- Job: a cantilevered pivot for one eye of a robot's rear shock absorber. The same part serves at both ends of the shock.
- Datum: the mounting face, with the pin standing square to it.
- The shock's eye has a 12 mm bore, is 14 mm wide and is centred 18 mm from the face. It swings a few degrees and must not bind.
- At one end of the shock the face belongs to an 8 mm plate with a 12.2 mm hole, open behind. At the other it belongs to a bearing housing with an M12 hole, where an axle's end lies 17 mm behind the face.
- Load: 1,500 N across the pin, at the eye.
- A spanner must reach it from the side, also to turn the housing when the chain is adjusted.
- Mud and water; 400 a year.

The eye stands off its mounting, so the pin must resist 1,500 N × 18 mm = 27 N m at the face. A bare M12 thread would see nearly 290 MPa there, too much for repeated shocks. A 24 mm collar, 10.8 mm long, is therefore drawn against the face. About 8 kN of tightening keeps its joint closed, but at a friction of 0.15 that grips only 1.2 kN across the pin. It is therefore tightened to 12 kN, with about 30 N m. This grips 1.8 kN, so the pin doesn't slide in the plate's wider hole.

The M12 end is 16 mm long and stops 1 mm short of the axle. In the open plate it takes a thin nut. A 9.4 mm relief lets the collar seat fully.

The journal is 11.94 mm across and 14.4 mm long, which leaves the eye 0.4 mm of side play. An M8 thread in its end holds a retaining washer. With that hole, the journal's root sees 1,500 × 7.2 / 133 = 81 MPa, which C45 bears.

The pin is turned from both ends. Two flats, 21 mm across, are milled on the collar for the spanner. Zinc protects it.

The part in FreeCAD (millimetres):

```python
"""Shock pin. Its collar is drawn against the bracket or the axle housing, and takes the bending."""

import math
import FreeCAD as App
import Part
from FreeCAD import Vector

RUN = 0.06
PITCH = {3: 0.5, 4: 0.7, 5: 0.8, 6: 1, 8: 1.25, 10: 1.5, 12: 1.75, 14: 1.5, 16: 1.5, 20: 1.5}
BEAM_T = 8
EYE_W = 14
EYE_BORE = 12
REAR_SHOCK_Y = 191
TUB_Y = 165


def tan(angle):
    return math.tan(math.radians(angle))


def half(profile):
    """Half the section of a round piece, as (radius, z)."""
    points = [Vector(0, r, z) for r, z in profile]
    return Part.Face(Part.makePolygon(points + points[:1]))


def end_tap(z, d=8, depth=15):
    """A blind tapped hole that goes down from z."""
    r = d / 2
    core = r - PITCH[d] / 2
    core_depth = depth + 2 * PITCH[d]
    wall = [(r, z), (r, z - depth), (core, z - depth), (core, z - core_depth), (0, z - core_depth - core * tan(31))]
    return half([(0, z), *wall]).revolve(Vector(0, 0, 0), Vector(0, 0, 1), 360)


PIN_JOURNAL, PIN_FLATS = EYE_W + 0.4, 21
PIN_COLLAR = REAR_SHOCK_Y - PIN_JOURNAL / 2 - TUB_Y - BEAM_T
PIN_R = (EYE_BORE - RUN) / 2
PIN_END = PIN_COLLAR + PIN_JOURNAL
EDGE = 0.4
SHOCK_PIN = [
    (0, -16), (6 - 1.2, -16), (6, -16 + 1.2), (6, -3), (4.7, -3), (4.7, 0),
    (12 - EDGE, 0), (12, EDGE), (12, PIN_COLLAR - EDGE), (12 - EDGE, PIN_COLLAR),
    (PIN_R, PIN_COLLAR), (PIN_R, PIN_END - EDGE), (PIN_R - EDGE, PIN_END), (0, PIN_END),
]

pin = half(SHOCK_PIN).revolve(Vector(0, 0, 0), Vector(0, 0, 1), 360)
flats = Part.makeBox(2 * PIN_FLATS, PIN_FLATS, 100, Vector(-PIN_FLATS, -PIN_FLATS / 2, -50))
pin = pin.common(flats)
pin = pin.cut(end_tap(PIN_END))

result = pin.removeSplitter()
Part.show(result)
```
